Chips and coolant can get into a linear-guide carriage from below, through the long gap between its leg and the rail. This seal closes that gap on one side. Heights are from the bed, distances from the rail's middle: the rail's flat waist is 13.3 mm out, from 5.7 to 11.3 mm up, and the leg's inner face is 15 mm out. The leg has a slot 1.5 mm high, centred 11.25 mm up and reaching out to 20 mm. It continues through an 11.5 mm end cap at each end of the 80 mm body; in the caps its floor has a groove 1.5 mm wide and 1 mm deep along the outer edge. The caps' inner faces are 14.5 mm out. The 0.8 mm end plates beyond the caps begin 15.1 mm out. Each carries a rubber end seal, whose lip starts at the plate's outer face, 0.9 mm off the rail, and slants away from the carriage to meet the rail 1.8 mm farther on. The seal goes in before the caps, slides on the rail at up to 1.5 m/s between -10 and 70 °C, and must stay 6 mm above the bed. Yearly number: 100,000.

The lip has to bend on the rail while the rest holds its shape in a slot, so one elastic material serves both: TPU, injection moulded.

A strip 1.4 mm thick fills the slot with 0.1 mm of play. From it a lip slants down and inward to a tip 0.7 mm wide, 12.9 mm from the middle and 8.75 mm above the bed. That is 0.4 mm past the waist, so the lip bends and stays in contact.

Friction would drag the strip along or out of its slot. At each end a rib 1.4 mm wide and 1 mm high hooks into the cap's groove, with 0.2 mm of play lengthwise at each side. The rib's outer end is a 2 mm wedge, which leads the cap on.

The lip's side runs 0.8 mm beyond the caps, inside the end plates, and meets the end seal's rubber. A small opening stays at each corner, in the hollow behind the end seal's lip: 0.9 x 1.8 / 2 = 0.8 mm². Fine chips and coolant can still creep in there, though the two openings together are only about 1% of the gap that this seal should close. So the lip must run on 1.8 mm into each hollow, its end cut to the slant of the end seal's lip. The strip's 0.2 mm of play can then push that lip out by 0.2 x 0.9 / 1.8 = 0.1 mm at most; its tip is drawn 0.2 mm into the rail, so it stays in contact. The outer side stops short of the plates.

CAD program (OpenSCAD, mm):

```openscad
// Under seal. z = 0 is the middle of the slot's height, 11.25 mm above the bed; y = 0 is the rail's middle.

$fn = 96;

RAIL_W = 28;
WAIST_DEEP = 0.7;
BODY_L = 80;
CAP_L = 11.5;
CAP_GAP = 0.5;
SEAL_T = 2;
PLATE_T = 0.8;
PLATE_GAP = 1.1;
STRIP_Y = 20;
STRIP_T = 1.4;
STRIP_PLAY = 0.1;
STRIP_END_PLAY = 0.2;
LIP_DROP = 2.5;
LIP_TIP = 0.7;
LIP_BEND = 0.4;
RIB_W = 1.4;
RIB_H = 1;
RIB_LEAD = 2;
LIP_ROOT_Y = RAIL_W / 2 + CAP_GAP;
LIP_TIP_Y = RAIL_W / 2 - WAIST_DEEP - LIP_BEND;

top = STRIP_T / 2;
cap_end = BODY_L / 2 + CAP_L;
rib_start = BODY_L / 2 + STRIP_END_PLAY;
rib_end = cap_end - STRIP_END_PLAY;
eps = 0.01;

module lip_strip() {
    rotate([90, 0, 90])
        linear_extrude(2 * (cap_end + PLATE_T), center = true)
            polygon([
                [STRIP_Y, top], [LIP_ROOT_Y, top],
                [LIP_TIP_Y, -LIP_DROP], [LIP_TIP_Y + LIP_TIP, -LIP_DROP],
                [LIP_ROOT_Y, -top], [STRIP_Y, -top]
            ]);
}

module rib() {
    translate([rib_start, STRIP_Y - RIB_W, -top - RIB_H])
        cube([rib_end - rib_start, RIB_W, top + RIB_H]);
}

// the end clears the seal plate, and its wedge leads into the cap
module end_cut() {
    translate([0, STRIP_Y + eps, 0])
        rotate([90, 0, 0])
            linear_extrude(STRIP_Y - RAIL_W / 2 - PLATE_GAP + STRIP_PLAY + eps)
                polygon([
                    [rib_end, top + eps], [rib_end, 0],
                    [rib_end - RIB_LEAD, -top - RIB_H],
                    [rib_end - RIB_LEAD, -top - RIB_H - eps],
                    [cap_end + SEAL_T, -top - RIB_H - eps],
                    [cap_end + SEAL_T, top + eps]
                ]);
}

difference() {
    union() {
        lip_strip();
        for (side = [0, 1]) mirror([side, 0, 0]) rib();
    }
    for (side = [0, 1]) mirror([side, 0, 0]) end_cut();
}
```
